- Link between shoulder and elbow of a 16 kg robot, carried on one side.
- Datum: shoulder axis = y, z along the link. The elbow axis is parallel, at z = 680.
- Reducer outputs bear at y = 125. Shoulder: pilot 150, twelve M12 on 122. Elbow: pilot 118, six M14 on 72. Screws enter from outside, over steel plates 150 and 104 mm across.
- Both outputs are hollow (40 and 36 mm) and hold grease. A key must reach the screw of the motor's input through them and the arm; the steel plates shut the holes.
- Fixed screw heads round the outputs reach y = 119 (244 mm across) and y = 115 (188 mm across).
- Neighbouring housings end at y = 106.
- M20 stop pins at z = 172 and 545, pointing to −y; side loads 15.7 and 7.6 kN.
- Hose clamps on y = 266 at z = 215 and 470: M6 pairs at x = −5 and 49.
- Covers over the screws: 188 mm, eight M5 on 172, at y = 243.
- Peak torque: 2,695 N·m at the shoulder, 1,029 at the elbow.
- 200 a year; every kilogram loads the shoulder drive.

Weight rules out iron, and 200 a year doesn't pay for a pressure die. I cast it in sand in A356 as a closed box beam between two round hubs, parted at y = 183 with 1.5° of draft.

At its slimmest the beam is about 136 × 133 mm with 11 mm walls. Taken as a rectangular tube, its modulus is 208 cm³, so the full shoulder peak gives 13 MPa; the rounded corners raise that a little. Along the beam, stiffness and a sound casting set the wall, not strength; at the shoulder stop pin, strength does.

Each hub has a 20 mm floor that clamps between reducer output and steel plate. Recesses of 248 and 190 mm clear the fixed screw heads. A 156 mm opening outside lets a key reach the output screws, and serves as the core's exit.

Bosses thicken the wall for the stop pins, whose threads run right through. Round the shoulder pin's boss a wall of 11 mm is too weak: 15.7 kN, about 32 mm from the wall's middle, bends it with 500 N·m. Taken as a clamped round plate, it sees about 160 MPa at the boss's edge, and sand-cast A356-T6 yields near 165. So I let this wall grow inward to 16 mm, over a circle 100 mm across round the pin. Its middle then lies 2.5 mm further from the load, which bends it with 540 N·m, but the stress comes down to about 80 MPa, for 0.1 kg. Reducer and plate seats, cover rims, stop-pin bosses and clamp pads are machined; the beam's walls stay as cast.

The model, in FreeCAD:

```python
"""Upper arm."""

import math

import FreeCAD as App
import Part
from FreeCAD import Vector

UPPER_ARM = 680
PITCH = {3: 0.5, 4: 0.7, 5: 0.8, 6: 1, 8: 1.25, 10: 1.5, 12: 1.75, 14: 2, 16: 2, 20: 2.5}
CLEAR = {3: 3.4, 4: 4.5, 5: 5.5, 6: 6.6, 8: 9, 10: 11, 12: 13.5, 14: 15.5, 16: 17.5, 20: 22}
LEAD = 0.5
DRAFT = 1.5
STOCK = 3
MARK = (5, 7)  # each joint has a reamed hole in both its links; a gauge with two pins enters them only at the joint's zero
# bolt circles are (pitch circle diameter, thread, number)
R2 = {"out_d": 150, "bore": 40, "out_bolts": (122, 12, 12)}
R3 = {"out_d": 118, "bore": 36, "out_bolts": (72, 14, 6)}
PILOT_DEPTH = 4
CLAMP_PITCH = 54
BUFFER = (40, 22)
BUFFER_STUD = (20, 24)
BUFFER_2_R = 172
BUFFER_3_R = 135
ARM_INNER, OUTPUT_FACE, ARM_PARTING, ARM_OUTER, HUB_FLOOR, ARM_WALL = 110, 125, 183, 243, 20, 11
HUBS = ((0, 132, R2, 248), (UPPER_ARM, 108, R3, 190))  # along the arm, radius, reducer, recess for its screw heads
HUB_RELIEF = 6
HUB_OPENING = 156
HUB_SCREWS = (172, 5, 8)
STOP_WALL, STOP_PAD = 16, 100  # thickness of the wall round the shoulder's stop pin, and how far across
ARM_ROWS = [(30, 112, 125, 235, 4), (110, 104, 121, 240, 4), (200, 83, 124, 255, 4), (330, 71, 131, 264, 4),
            (450, 68, 131, 264, 4), (570, 77, 122, 242, 4), (650, 88, 125, 228, 4)]  # along, half width, inner, outer, fullness
CLAMP_PADS, CLAMP_FORWARD, CLAMP_FACE = (215, 470), 22, 266
WAYS = {"-X": (-1, 0, 0), "+Y": (0, 1, 0), "-Y": (0, -1, 0)}


def facing(way, x=0, y=0, z=0):
    """A place at (x, y, z) whose own z points that way; its own x points up."""
    normal, up = Vector(*WAYS[way]), Vector(0, 0, 1)
    return App.Placement(Vector(x, y, z), App.Rotation(up, normal.cross(up), normal, "ZXY"))


def shift(x, y, z=0):
    return App.Placement(Vector(x, y, z), App.Rotation())


def placed(shape, place):
    return shape.transformed(place.toMatrix())


def around(bolts):
    """The places of a bolt circle."""
    pcd, _, n = bolts
    return [App.Placement(Vector(), App.Rotation(Vector(0, 0, 1), (k + 0.5) * 360 / n)) * shift(pcd / 2, 0) for k in range(n)]


def outline(points):
    """A closed wire in XY through (u, v) or (u, v, corner radius)."""
    spots = [Vector(p[0], p[1], 0) for p in points]
    corners = []
    for k, p in enumerate(points):
        spot = spots[k]
        if len(p) == 2:
            corners.append((spot, None, spot))
            continue
        radius = p[2]
        back = (spots[k - 1] - spot).normalize()
        ahead = (spots[(k + 1) % len(spots)] - spot).normalize()
        half = back.getAngle(ahead) / 2
        reach = radius / math.tan(half)
        middle = spot + (back + ahead).normalize() * (radius / math.sin(half) - radius)
        corners.append((spot + back * reach, middle, spot + ahead * reach))
    edges = []
    for k, (start, middle, end) in enumerate(corners):
        if middle is not None:
            edges.append(Part.Arc(start, middle, end).toShape())
        edges.append(Part.LineSegment(end, corners[(k + 1) % len(corners)][0]).toShape())
    return Part.Wire(edges)


def round_body(points):
    """The solid of a half section (radius, z) about z."""
    half_section = Part.Face(outline(points).rotated(Vector(0, 0, 0), Vector(1, 0, 0), 90))
    return half_section.revolve(Vector(0, 0, 0), Vector(0, 0, 1), 360)


def rod(d, start, end):
    return Part.makeCylinder(d / 2, end - start, Vector(0, 0, start))


def rounded(width, height, radius, z=0):
    u, v = width / 2, height / 2
    wire = outline([(-u, -v, radius), (u, -v, radius), (u, v, radius), (-u, v, radius)])
    return wire.translated(Vector(0, 0, z))


def pad(width, height, radius, length):
    """A rounded cast pad that rises along z from its full size."""
    lean = length * math.tan(math.radians(DRAFT))
    return Part.makeLoft([rounded(width, height, radius),
                          rounded(width - 2 * lean, height - 2 * lean, radius - lean, length)], True, True)


def boss(d, start, end, draft=2):
    """A round cast boss along z that is d across at its end."""
    return round_body([(0, start), (d / 2 + (end - start) * math.tan(math.radians(draft)), start), (d / 2, end, 2), (0, end)])


def bore(d, depth):
    return rod(d, -depth, 0)


def zero_mark():
    return rod(MARK[0], -MARK[1], 0)


def threaded(m, depth):
    """A thread that runs right through."""
    return rod(m, -depth, 0)


def seat(d, depth):
    """A fitted bore with a lead-in."""
    return round_body([(0, -depth), (d / 2, -depth), (d / 2, -LEAD), (d / 2 + LEAD, 0), (0, 0)])


def tapped(m, depth):
    """A blind thread, with the tap drill three pitches deeper."""
    pitch = PITCH[m]
    core, end = (m - pitch) / 2, depth + 3 * pitch
    return round_body([(0, -end), (core, -end), (core, -depth), (m / 2, -depth), (m / 2, 0), (0, 0)])


def skim(d, height=8):
    """Machines a round face: takes off what stands above it."""
    return rod(d, 0, height)


def spline(points, first, last):
    """A smooth cubic edge through the points at parameters 0, 1, 2..., with the given derivatives at its ends."""
    n = len(points) - 1
    start, end = points[0] + first * (1 / 3), points[-1] - last * (1 / 3)
    steps = [(start, 0)]
    for i in range(1, n):
        a = 1 / 4 if i == 1 else 1 / 6
        c = 1 / 4 if i == n - 1 else 1 / 6
        value, ratio = steps[-1]
        pivot = 1 - a - c - a * ratio
        steps.append(((points[i] - value * a) * (1 / pivot), c / pivot))
    poles = [points[-1], end]
    for value, ratio in reversed(steps[1:]):
        poles.append(value - poles[-1] * ratio)
    poles += [start, points[0]]
    poles.reverse()
    curve = Part.BSplineCurve()
    curve.buildFromPolesMultsKnots(poles, [4] + [1] * (n - 1) + [4], [float(k) for k in range(n + 1)], False, 3)
    return curve.toShape()


def section(x, u0, u1, w0, w1, n, mid):
    """A full oval across X: u0 to u1 wide on the parting at w = mid, with draft toward w0 and w1."""
    u, half, edges = (u0 + u1) / 2, (u1 - u0) / 2, []
    for high in (w1 - mid, w0 - mid):
        lean = math.tan(math.radians(DRAFT)) * abs(high)
        turns = [k * math.pi / 400 for k in range(401)]
        rise = [abs(math.sin(t)) ** (2 / n) if 0 < k < 400 else 0 for k, t in enumerate(turns)]
        fine = [Vector(x, u + (half - lean * r) * math.copysign(abs(math.cos(t)) ** (2 / n), math.cos(t)), mid + high * r) for t, r in zip(turns, rise)]
        run = [0]
        for a, b in zip(fine, fine[1:]):
            run.append(run[-1] + (b - a).Length)
        points = [fine[0]]
        for k in range(1, 12):
            s = run[-1] * k / 12
            i = sum(r <= s for r in run) - 1
            points.append(fine[i] + (fine[i + 1] - fine[i]) * ((s - run[i]) / (run[i + 1] - run[i])))
        points.append(fine[-1])
        first, last = [Vector(0, -lean, way * high).normalize() * (run[-1] / 12) for way in (1, -1)]
        if high < 0:  # the lower half runs back to the start
            points, first, last = points[::-1], last * -1, first * -1
        edges.append(spline(points, first, last))
    return Part.Wire(edges)


def between(rows, x):
    """The row at x, on curves that pass through the given rows and never overshoot them."""
    rates = [[(v - u) / (b[0] - a[0]) for u, v in zip(a, b)] for a, b in zip(rows, rows[1:])]
    slopes = [rates[0], *([2 * p * q / (p + q) if p * q > 0 else 0 for p, q in zip(a, b)] for a, b in zip(rates, rates[1:])), rates[-1]]
    k = min(max(sum(r[0] <= x for r in rows) - 1, 0), len(rows) - 2)
    h = rows[k + 1][0] - rows[k][0]
    t = (x - rows[k][0]) / h
    return [(1 + 2 * t) * (1 - t) ** 2 * a + t * (1 - t) ** 2 * h * p + t * t * (3 - 2 * t) * b + t * t * (t - 1) * h * q for a, b, p, q in zip(rows[k], rows[k + 1], slopes[k], slopes[k + 1])]


def flowing(rows, mid, plane, wall=0, span=None):
    """A smooth solid along the plane's X through rows (x, u0, u1, w0, w1, n); with a wall, the room inside it."""
    start, end = span or (rows[0][0], rows[-1][0])
    count = max(round((end - start) / 40), 3)
    cuts = [between(rows, start + (end - start) * k / count) for k in range(count + 1)]
    wires = [section(x, u0 + wall, u1 - wall, w0 + wall, w1 - wall, n, mid) for x, u0, u1, w0, w1, n in cuts]
    return placed(Part.makeLoft(wires, True, False, False, 8), plane)


ARM_PLANE = facing("+Y")
ARM_BEAM = [(s, -half, half, inner, outer, n) for s, half, inner, outer, n in ARM_ROWS]
BUFFERS_AT = (BUFFER_2_R, UPPER_ARM - BUFFER_3_R)


def upper_arm_skin():
    """Parted at y = ARM_PARTING: a bowed beam between two hubs."""
    inner, outer, floor = ARM_INNER - STOCK, ARM_OUTER + STOCK, OUTPUT_FACE - PILOT_DEPTH - STOCK
    skin = flowing(ARM_BEAM, ARM_PARTING, ARM_PLANE)
    for along, radius, _, recess in HUBS:
        hub = round_body([(0, floor), (recess / 2 - STOCK - 1, floor), (recess / 2 - STOCK, inner), (radius - 2.5, inner), (radius, ARM_PARTING),
                          (radius - 1.5, outer - 24, 20), (radius - 13, outer), (0, outer)])
        skin = skin.fuse(placed(hub, facing("+Y", z=along)))
    for s in BUFFERS_AT:
        skin = skin.fuse(placed(boss(BUFFER[0] + 2, -ARM_INNER - 32, -inner), facing("-Y", z=s)))
    for along in CLAMP_PADS:
        clamp_pad = pad(38, 84, 14, CLAMP_FACE + STOCK - ARM_PARTING - 10)
        skin = skin.fuse(placed(clamp_pad, facing("+Y", CLAMP_FORWARD, ARM_PARTING + 10, along)))
    return skin.removeSplitter()


def upper_arm_rooms():
    floor, web = OUTPUT_FACE + HUB_FLOOR + STOCK, (OUTPUT_FACE + 3, OUTPUT_FACE + HUB_FLOOR - 3)
    rooms = flowing(ARM_BEAM, ARM_PARTING, ARM_PLANE, ARM_WALL, (100, UPPER_ARM - 70))
    # round the shoulder's stop pin the room keeps further off the skin
    rooms = rooms.cut(placed(boss(STOP_PAD, ARM_INNER, ARM_PARTING - 30), facing("+Y", z=BUFFER_2_R)))
    rooms = rooms.fuse(flowing(ARM_BEAM, ARM_PARTING, ARM_PLANE, STOP_WALL, (BUFFER_2_R - 65, BUFFER_2_R + 65)))
    for along, radius, r, _ in HUBS:
        hole = r["bore"] / 2
        relief = hole + HUB_RELIEF
        room = round_body([(0, ARM_INNER - 25), (relief, ARM_INNER - 25), (relief, web[0], 2), (hole, web[0]), (hole, web[1]), (relief, web[1], 2),
                           (relief, floor), (radius - ARM_WALL - 2, floor, 8), (radius - ARM_WALL - 1, ARM_OUTER - 16, 14), (HUB_OPENING / 2, ARM_OUTER - 16),
                           (HUB_OPENING / 2, ARM_OUTER + 45), (0, ARM_OUTER + 45)])
        rooms = rooms.fuse(placed(room, facing("+Y", z=along)))
    return rooms.removeSplitter()


def hub_plate_d(r):
    pcd, m, _ = r["out_bolts"]
    return pcd + 2 * m + 4


cuts = [upper_arm_rooms()]
for along, radius, r, recess in HUBS:
    place = facing("-Y", 0, ARM_INNER, along)
    cuts.append(placed(skim(2 * radius + 4), place))
    cuts.append(placed(seat(recess, OUTPUT_FACE - PILOT_DEPTH - ARM_INNER), place))

    place = facing("-Y", 0, OUTPUT_FACE - PILOT_DEPTH, along)
    cuts.append(placed(seat(r["out_d"], PILOT_DEPTH), place))
    for spot in around(r["out_bolts"]):
        cuts.append(placed(bore(CLEAR[r["out_bolts"][1]], HUB_FLOOR + 10), place * spot))

    cuts.append(placed(skim(hub_plate_d(r) + 2, STOCK + 1), facing("+Y", 0, OUTPUT_FACE + HUB_FLOOR, along)))

    place = facing("+Y", 0, ARM_OUTER, along)
    cuts.append(placed(skim(2 * radius - 10, STOCK + 1), place))
    for spot in around(HUB_SCREWS):
        cuts.append(placed(tapped(HUB_SCREWS[1], 10.5), place * spot))

    cuts.append(placed(zero_mark(), facing("-X", 1 - radius, OUTPUT_FACE + 10, along)))

for s in BUFFERS_AT:
    place = facing("-Y", 0, ARM_INNER, s)
    cuts.append(placed(skim(BUFFER[0] + 8), place))
    cuts.append(placed(threaded(BUFFER_STUD[0], BUFFER_STUD[1] + 6), place))

for along in CLAMP_PADS:
    place = facing("+Y", CLAMP_FORWARD, CLAMP_FACE, along)
    cuts.append(placed(skim(90), place))
    for y in (-CLAMP_PITCH / 2, CLAMP_PITCH / 2):
        cuts.append(placed(tapped(6, 11), place * shift(0, y)))

part = upper_arm_skin()
for tool in cuts:
    part = part.cut(tool)

result = part.removeSplitter()
Part.show(result)
```
